Air and coolant for a robot's spindle arrive in four 8 mm hoses at the foot of the arm. Their couplings must sit outside the electrical box there, so that a leak cannot drip on live parts. The datum is the lower of two M6 screws in the box's side wall.

- Second M6 screw 242 mm above; the box's front edge is 13 mm ahead of both.
- The wall reaches from 26 mm below the datum to 268 mm above it.
- Four bulkhead couplings facing rearward: hole 12.5 mm, hexagon 19 mm, nut 17 mm.
- From them the hoses run forward past the box's front edge.
- A tug of 200 N on any hose; splashes and dust.
- 300 a year.

Couplings that face rearward need a wall square to the side of the box, so the bracket is an angle: one leg on the box, one standing out. Laser-cut S235 sheet with a single fold makes it, and powder coating protects it.

The fixing leg is 40 mm wide and 274 mm high, enough to take both screws. The other leg stands out 52 mm, with its holes 32 mm from the box so that the 19 mm hexagons can be reached. A pitch of 28 mm leaves 6 mm between their corners.

The sheet is 4 mm thick. A 200 N tug acts 28 mm from the fold; if only one pitch of sheet resists, 6 × 5,600 / (28 × 4²) = 75 MPa, well below yield. The fold lies 27 mm behind the screws, which leaves room for the driver.

CAD program (CadQuery, mm):

```python
"""Media bracket, drawn where it stands on the robot.

The origin is on the robot's vertical axis at floor level: X forward, Y to the left, Z up.
The lower M6 screw, the datum, meets the outside of the box's wall at X -365, Y 133.85, Z 62.
"""

import cadquery as cq

CLEAR = {3: 3.4, 4: 4.5, 5: 5.5, 6: 6.6, 8: 9, 10: 11, 12: 13.5, 16: 17.5, 24: 25}
PLUG_D = 12
GASKET_SQUEEZED = 0.85
SHEET = 3
THICK_SHEET = 4
BOX_W = 260
BOX_X = (-352, -452, -556)
POST = 20
PORT_D = PLUG_D + 0.5
SIDE_Y, MEDIA_X, MEDIA_Z, MEDIA_LEG = BOX_W / 2 + GASKET_SQUEEZED, -392, (46, 320), 52
MEDIA_PATH = [(MEDIA_X, SIDE_Y + SHEET + MEDIA_LEG), (MEDIA_X, SIDE_Y + SHEET), (BOX_X[0], SIDE_Y + SHEET)]
MEDIA_PORTS = [(MEDIA_PATH[0][1] - 20, 76 + 28 * k) for k in range(4)]
MEDIA_HOLES = [(BOX_X[0] - SHEET - POST / 2, high) for high in (62, 304)]

(outer_x, outer_y), middle_z = MEDIA_PATH[1], sum(MEDIA_Z) / 2
inner_x, inner_y = outer_x + THICK_SHEET, outer_y + THICK_SHEET

bracket = (
    cq.Workplane("XY", origin=(0, 0, MEDIA_Z[0]))
    .polyline([*MEDIA_PATH, (BOX_X[0], inner_y), (inner_x, inner_y), (inner_x, MEDIA_PATH[0][1])])
    .close()
    .extrude(MEDIA_Z[1] - MEDIA_Z[0])
)

# The bend has an inner radius of one thickness
bracket = (
    bracket.edges("|Z")
    .edges(cq.selectors.NearestToPointSelector((outer_x, outer_y, middle_z)))
    .fillet(2 * THICK_SHEET)
)
bracket = (
    bracket.edges("|Z")
    .edges(cq.selectors.NearestToPointSelector((inner_x, inner_y, middle_z)))
    .fillet(THICK_SHEET)
)

ports = (
    cq.Workplane("YZ", origin=(MEDIA_X, 0, 0))
    .pushPoints(MEDIA_PORTS)
    .circle(PORT_D / 2)
    .extrude(THICK_SHEET)
)
holes = (
    cq.Workplane("XZ", origin=(0, SIDE_Y + SHEET, 0))
    .pushPoints(MEDIA_HOLES)
    .circle(CLEAR[6] / 2)
    .extrude(-THICK_SHEET)
)

result = bracket.cut(ports).cut(holes)
```
